Six ducted thrusters drive an underwater vehicle that works among loose lines. Each duct needs a screen at its inlet and its outlet, ideally the same piece.

- Duct: 244 mm bore. Each end has three pilot holes for 4.8 mm tapping screws, equally spaced on a 272 mm circle.
- At the inlet the motor, 102 mm across, passes through the middle of the screen.
- At the outlet the propeller's 54 mm hub ends behind the screen.
- Hoses and lines of 25 mm and more must not reach the blades through the mesh.
- It should block as little of the flow as possible; each thruster pushes with 500 N.
- Salt water. 48 a year.

I cut the screen flat from 2 mm 5052 sheet with a laser and anodise it. Wire mesh would need a welded rim, and a printed grid would need thicker bars in the flow.

The bars are 3 mm wide at a 26 mm pitch. That leaves 23 mm squares, which stop a 25 mm line, and (23/26)² = 78 % of the mesh is open. Slivers under 80 mm² at the edges stay solid, as they would only weaken the rim.

Three lugs with 5.5 mm holes reach out to the screw circle. At the inlet the centre hole is 106 mm, 2 mm clear of the motor all round, with a 5 mm ring about it.

One shape can't serve both ends: at the outlet that hole would stay open, 30 mm beyond the hub, and a line end could get in there. The wash blows things away there except in reverse, but the vehicle reverses its thrusters all the time, and then they would suck lines in through a hole of 106 mm. So the outlet has a second version without the centre hole and its ring, with the 23 mm squares carried on across the middle. The propeller's shaft ends 10 mm short of the screen, so there is room. That makes 24 of each a year. The program builds both with one function: `result` is the inlet's screen and `outlet` the other, and each is cut from its own drawing.

CAD program (FreeCAD, mm):

```python
"""Duct grid."""

import math
import FreeCAD as App
import Part
from FreeCAD import Vector

CLEAR = {3: 3.4, 4: 4.5, 5: 5.5, 6: 6.6, 8: 9, 10: 11, 12: 13.5, 16: 17.5}
DUCT_BORE = 244
GRID_PCD = 272
GRID_T = 2
GRID_PITCH = 26
MOTOR_D = 102


def ring_of(count, pcd, z=0.0, start=0.0):
    turns = [math.radians(start + 360 * k / count) for k in range(count)]
    return [Vector(pcd / 2 * math.cos(a), pcd / 2 * math.sin(a), z) for a in turns]


def make_grid(hub=0):
    """With a centre hole of radius hub, or with the mesh right across."""
    bar, rim = 3, DUCT_BORE / 2 + 5
    side = GRID_PITCH - bar
    starts = [(k - 4.5) * GRID_PITCH - side / 2 for k in range(10)]
    squares = [Part.makeBox(side, side, GRID_T, Vector(x, y, 0)) for x in starts for y in starts]
    mesh = Part.makeCompound(squares).common(Part.makeCylinder(rim, GRID_T))
    if hub:
        mesh = mesh.cut(Part.makeCylinder(hub + 5, GRID_T))

    ears = ring_of(3, GRID_PCD, start=30)
    grid = Part.makeCylinder(rim + 7, GRID_T)
    grid = grid.multiFuse([Part.makeCylinder(8, GRID_T, p) for p in ears]).removeSplitter()

    cuts = [Part.makeCylinder(CLEAR[5] / 2, GRID_T, p) for p in ears]
    if hub:
        cuts.append(Part.makeCylinder(hub, GRID_T))
    cuts += [opening for opening in mesh.Solids if opening.Volume > 80 * GRID_T]
    return grid.cut(cuts).removeSplitter()


inlet = make_grid(MOTOR_D / 2 + 2)  # clears the motor

result = inlet
Part.show(result)
```
